Between a keyed hub and a floating cam, this part passes on the turning and lets the two run slightly off centre. Heights are in mm from the face that lies on the hub.

- Hub, in front: a steel flange 25 across and 2 thick, with two opposite notches 5.00 wide. They are open outward, with round corners inside 8.8 radius.
- Cam, behind: steel, its face at 3. Two opposite tenons, 4.98 wide and 1.5 high, reach from 7.5 to 11.5 radius, square to the hub's notches.
- A 13 mm sleeve passes through the middle.
- A bearing ring sits on the cam from 3.05 on, between about 12.3 and 13.7 radius. It must not creep forward.
- Offset: up to 0.1 to each side. Torque: 0.6 N m.
- Each joint may have 0.03 of play at most.
- Grease; 1,500 a year.

Both neighbours are steel and slide on this piece at every turn, so it is phosphor bronze.

It is an Oldham disc: two tenons in front run in the hub's notches, and a groove at right angles behind takes the cam's tenons. The front tenons are 4.98 mm wide and 1.5 mm high. They start at 9 mm radius, clear of the notches' round corners. The groove is 1.6 mm deep, 0.1 mm more than the cam's tenons, so the faces meet and the tenon tips do not. Beneath it 1.4 mm of bronze remains.

The outside is 27 mm, so the rim overlaps the bearing ring and keeps it on the cam. The 18 mm bore clears the sleeve by 2.5 mm all round.

A ring is turned from hollow bar, then grooved and milled. The flanks are gauged, and each disc is paired with its hub and cam, which is cheaper than holding every piece to the final play.

CAD program (CadQuery, mm):

```python
"""Coupling disc. Oldham disc: tenons along X in front, a groove along Y behind. Its rim keeps the flexible bearing on the cam. Origin: its front face"""

import cadquery as cq

EDGE = 0.3  # broken edges and lead-ins
SEAM = 0.2  # chamfer at seams and on small edges
CAM_RIM_D = 27
TENON_WIDTH = 5
TENON_HEIGHT = 1.5
TENON_PLAY = 0.02
DISC_BORE, DISC_THICK, GROOVE_DEPTH = 18, 3, 1.6


def tenon_bar(length):
    """A bar along X with the section of a tenon, which stands down from z = 0 and has a lead-in on each flank."""
    return (
        cq.Workplane("XY", origin=(0, 0, -TENON_HEIGHT))
        .box(length, TENON_WIDTH - TENON_PLAY, TENON_HEIGHT, centered=(True, True, False))
        .faces("<Z")
        .edges("|X")
        .chamfer(EDGE)
    )


# The ring starts at full height, its revolve beginning on +Y, where the groove runs
ring = (
    cq.Workplane("YZ")
    .polyline(
        [
            (DISC_BORE / 2, -TENON_HEIGHT),
            (CAM_RIM_D / 2, -TENON_HEIGHT),
            (CAM_RIM_D / 2, DISC_THICK - SEAM),
            (CAM_RIM_D / 2 - SEAM, DISC_THICK),
            (DISC_BORE / 2 + SEAM, DISC_THICK),
            (DISC_BORE / 2, DISC_THICK - SEAM),
        ]
    )
    .close()
    .revolve(360, (0, 0, 0), (0, 1, 0))
)

# What is cleared away in front, on both sides of the tenons
beside_tenons = (
    cq.Workplane("XY")
    .rect(2 * CAM_RIM_D, 2 * CAM_RIM_D)
    .extrude(-TENON_HEIGHT)
    .cut(tenon_bar(2 * CAM_RIM_D))
)

groove = (
    cq.Workplane("XY")
    .workplane(offset=DISC_THICK)
    .rect(TENON_WIDTH, 2 * CAM_RIM_D)
    .extrude(-GROOVE_DEPTH)
)

result = ring.cut(beside_tenons).cut(groove)
```
